- Closes the rear opening of a 24 kV connector and insulates the live joint behind it from an earthed cap outside.
- Datum: the plug's inner end, distances outward along its axis.
- Seat: a soft rubber cone, 44.2 mm across at 0 and 54.2 mm at 90 mm. The plug must stretch it by 1 to 2 mm to seal, and slide in greased as it turns.
- Live brass insert: 25 mm across, from 1.5 mm proud of the plug's inner end to 55.5 mm, with a domed end. It is knurled from 6.5 to 22.5 mm.
- Earthed brass insert: starts at 72 mm, up to 24 mm across flats, leaving the plug at 90 mm.
- Both inserts are held for good, with no air beside them.
- 13.9 kV between the inserts, and 125 kV in a lightning impulse; 35 N·m passes from the outer one to the inner one.
- 12,000 a year.

No air may remain beside live metal, so the body is cast round both inserts. Filled epoxy insulates, stays stiff under the tightening torque and shrinks little as it sets. It is gelled under pressure, which feeds that shrinkage. It sets into the live insert's knurl and round the earthed one's hexagon, and these carry the torque.

The outside is a plain cone, 46 mm across at the inner end and 56 mm at 90 mm, 1.8 mm larger than the seat all along. It leans 3.2° a side, which is all the draft that the mould needs. It also lets the plug enter freely and tighten only near the end.

Between the inserts lie 16.5 mm of epoxy, a mean field of 13.9/16.5 = 0.84 kV/mm. The impulse governs, at 125/16.5 = 7.6 kV/mm, against some 20 kV/mm for sound filled epoxy. The field is higher at the inserts' rounded ends, so an impulse test must still prove the gap. Round the live insert the wall is 10.5 mm at the tip and grows outward.

The inner edge is rounded at 2 mm to lead into the rubber without cutting it, and the outer edge at 1 mm.

The part in FreeCAD (millimetres):

```python
"""Plug body."""

import math

import FreeCAD as App
import Part
from FreeCAD import Vector

CONE_TIP_D, CONE_FOOT_D, CONE_L = 46, 56, 90
CONTACT_PROUD = 1.5
LEAD_R = 2
EDGE_R = 1
CHAMFER = 1
INSERT_D = 25
INSERT_L = 57
DOME_R = 11
HEX_AF, HEX_PROUD, HEX_SUNK = 24, 12, 8
GROOVE_D, GROOVE_W, ANCHOR_D, ANCHOR_L, ANCHOR_R = 20, 4, 23, 10, 5

ORIGIN, Z_AXIS = Vector(0, 0, 0), Vector(0, 0, 1)


def half_section(*corners):
    """A face to revolve about z, through (radius, z) corners; a third number rounds that corner (not the first)."""
    points = [Vector(corner[0], 0, corner[1]) for corner in corners]
    edges = []
    last = points[0]
    for i in range(1, len(points)):
        start = end = points[i]
        if len(corners[i]) == 3:
            radius = corners[i][2]
            back = (points[i - 1] - points[i]).normalize()
            ahead = (points[(i + 1) % len(points)] - points[i]).normalize()
            half_angle = back.getAngle(ahead) / 2
            start = points[i] + back * (radius / math.tan(half_angle))
            end = points[i] + ahead * (radius / math.tan(half_angle))
            middle = points[i] + (back + ahead).normalize() * (radius / math.sin(half_angle) - radius)
        edges.append(Part.LineSegment(last, start).toShape())
        if len(corners[i]) == 3:
            edges.append(Part.Arc(start, middle, end).toShape())
        last = end
    edges.append(Part.LineSegment(last, points[0]).toShape())
    return Part.Face(Part.Wire(edges))


def insert_outside():
    """The live insert, with its buried end domed; its knurl is not drawn."""
    section = half_section((0, 0), (INSERT_D / 2, 0), (INSERT_D / 2, INSERT_L, DOME_R), (0, INSERT_L))
    return section.revolve(ORIGIN, Z_AXIS, 360)


def make_hex_insert():
    neck, end = -HEX_SUNK - GROOVE_W, -HEX_SUNK - ANCHOR_L
    # z = 0 at the plug's foot; one groove takes the cap's bead, the other the epoxy
    corner_r = HEX_AF / 2 / math.cos(math.radians(30))
    corners = [Vector(corner_r * math.cos(math.radians(a)), corner_r * math.sin(math.radians(a)), -HEX_SUNK)
               for a in range(0, 360, 60)]
    hexagon = Part.Face(Part.makePolygon(corners + corners[:1]))
    body = hexagon.extrude(Vector(0, 0, HEX_SUNK + HEX_PROUD))

    edge = HEX_AF / 2 - CHAMFER / 2
    chamfer = half_section((edge, HEX_PROUD), (edge + HEX_PROUD, 0), (edge + HEX_PROUD, HEX_PROUD))
    body = body.cut(chamfer.revolve(ORIGIN, Z_AXIS, 360))
    groove = half_section((GROOVE_D / 2, 0), (HEX_AF, 0), (HEX_AF, GROOVE_W), (GROOVE_D / 2, GROOVE_W))
    body = body.cut(groove.revolve(ORIGIN, Z_AXIS, 360))
    anchor = half_section((0, end), (ANCHOR_D / 2, end, ANCHOR_R), (ANCHOR_D / 2, neck), (GROOVE_D / 2, neck),
                          (GROOVE_D / 2, -HEX_SUNK), (0, -HEX_SUNK))
    return body.fuse(anchor.revolve(ORIGIN, Z_AXIS, 360))


# EN 50181 type C cone
cone = half_section((0, 0), (CONE_TIP_D / 2, 0, LEAD_R), (CONE_FOOT_D / 2, CONE_L, EDGE_R), (0, CONE_L))
plug = cone.revolve(ORIGIN, Z_AXIS, 360)
plug = plug.cut(insert_outside().translated(Vector(0, 0, -CONTACT_PROUD)))
plug = plug.cut(make_hex_insert().translated(Vector(0, 0, CONE_L)))

result = plug
Part.show(result)
```
